Please close the front end of the palletizer arm's sheet hood. Take the outer face of the arm's end plate and the arm's underside as datums.

The end plate is 336 mm wide and 170 mm high. It has M5 threads at a height of 140 mm, one in the middle and one 135 mm to each side. Its lowest 122 mm stay visible, in a second colour. The hood's side walls are 1.5 mm sheet with 336 mm between them. Their front edges stand 1.5 mm in front of the end plate's face, rise upright to 175 mm and then slope back at 45° to 316 mm, where the bends into the hood's top begin. These have a 2 mm inner radius. The top's underside lies at 318.5 mm, and its front edge 140 mm behind the end plate's face.

Inside, the nearest things are the square upper ends of the arm's two box beams, 10 mm behind the end plate's face and 180 mm high. Next comes the bend of the arm's cable chain: with the trolley out against its buffers, its upper edge is 102 mm behind the end plate's face and 270.5 mm high. Then comes the bevelled corner of a belt-tension plate. It runs from 85 mm behind the end plate's face at a height of 246 mm to 97 mm behind at 258 mm. The hood comes off in one piece for service. Dust is constant. 60 needed a year.

The hood's side walls already give the profile, so one strip with a single bend can close it. I cut it by laser from 1.5 mm DC01, the hood's own thickness, so the seams weld evenly. It is painted together with the hood.

The strip is 336 mm wide and fits between the side walls. Its upright part runs from 122 to 175 mm: it leaves the coloured part of the end plate free and overlaps the rest by 48 mm. From there it slopes back at 45° and passes the beams' ends with about 3 mm to spare, the cable chain with about 4 mm and the tension plate with about 9 mm. If a hard blow presses the trolley's buffers in by 12 mm, the chain touches the strip and must be looked over before the arm runs on.

The slope runs up until its edge meets the underside of the hood's top at 318.5 mm. A slope 2.8 mm shorter ends at 316.5 mm, 2 mm below the underside, and leaves a slot across the width that lets dust in. Both upper corners are cut off 2 mm across and 2.8 mm along the slope to clear the hood's bends; the weld fills the gap that stays there, which is under 1 mm.

Three 6 mm holes meet the end plate's M5 threads. The extra millimetre takes up what the welded hood is out by. The bend has a 2 mm inner radius, and free edges are broken 0.3 mm.

The part in CadQuery (millimetres):

```python
"""Nose. y counts inwards from its outer face, 1.5 mm in front of the end plate's; z counts from the arm's underside."""

import math

import cadquery as cq

CLEAR = {4: 4.5, 5: 5.5, 6: 6.6, 8: 9, 10: 11, 12: 13.5, 16: 17.5}
EDGE_BREAK = 0.3


def grid(xs, ys):
    return [(x, y) for x in xs for y in ys]


def row(count, pitch, middle=0):
    return [middle + (k - (count - 1) / 2) * pitch for k in range(count)]


ARM_W = 336
ARM_H = 320
END_SHOWN = 122
NOSE_SCREWS = grid(row(3, 135), [140])
HOOD_T = 1.5
HOOD_BEND = 2
NOSE_KNEE = 175
NOSE_RISE = ARM_H - HOOD_T - NOSE_KNEE  # up to the underside of the hood's top

NOSE_PATH = [(NOSE_RISE, NOSE_KNEE + NOSE_RISE), (0, NOSE_KNEE), (0, END_SHOWN)]
BROW = (0, NOSE_RISE, NOSE_KNEE + NOSE_RISE)  # the middle of the upper edge, which stays square where it meets the hood's top

SLANT = HOOD_T / 2 ** 0.5
INNER_KNEE = (HOOD_T, NOSE_KNEE - HOOD_T * math.tan(math.radians(22.5)))
INNER_PATH = [
    (HOOD_T, END_SHOWN),
    INNER_KNEE,
    (NOSE_RISE + SLANT, NOSE_KNEE + NOSE_RISE - SLANT),
]

# the bent sheet
part = (
    cq.Workplane("YZ")
    .polyline(NOSE_PATH + INNER_PATH)
    .close()
    .extrude(ARM_W / 2, both=True)
    .edges(cq.selectors.NearestToPointSelector((0, *INNER_KNEE)))
    .fillet(HOOD_BEND)
    .edges(cq.selectors.NearestToPointSelector((0, 0, NOSE_KNEE)))
    .fillet(HOOD_BEND + HOOD_T)
)

for side in (-1, 1):  # the upper corners clear the hood's bends
    corner = (
        cq.Workplane(cq.Plane(origin=BROW, xDir=(1, 0, 0), normal=(0, -1, 1)))
        .polyline([
            (side * ARM_W / 2, 0),
            (side * (ARM_W / 2 - HOOD_BEND), 0),
            (side * ARM_W / 2, -HOOD_BEND * 2 ** 0.5),
        ])
        .close()
        .extrude(-HOOD_T)
    )
    part = part.cut(corner)

# Both sides of the blank. Screw holes stay square, and so does the butt-welded upper edge.
part = (
    part.edges("(not |X) or <Z")
    .filter(lambda e: abs(e.Length() - HOOD_T) > 1e-3)
    .chamfer(EDGE_BREAK)
)

screws = (
    cq.Workplane("XZ")
    .pushPoints(NOSE_SCREWS)
    .circle((CLEAR[5] + 0.5) / 2)
    .extrude(-HOOD_T)
)
result = part.cut(screws)
```
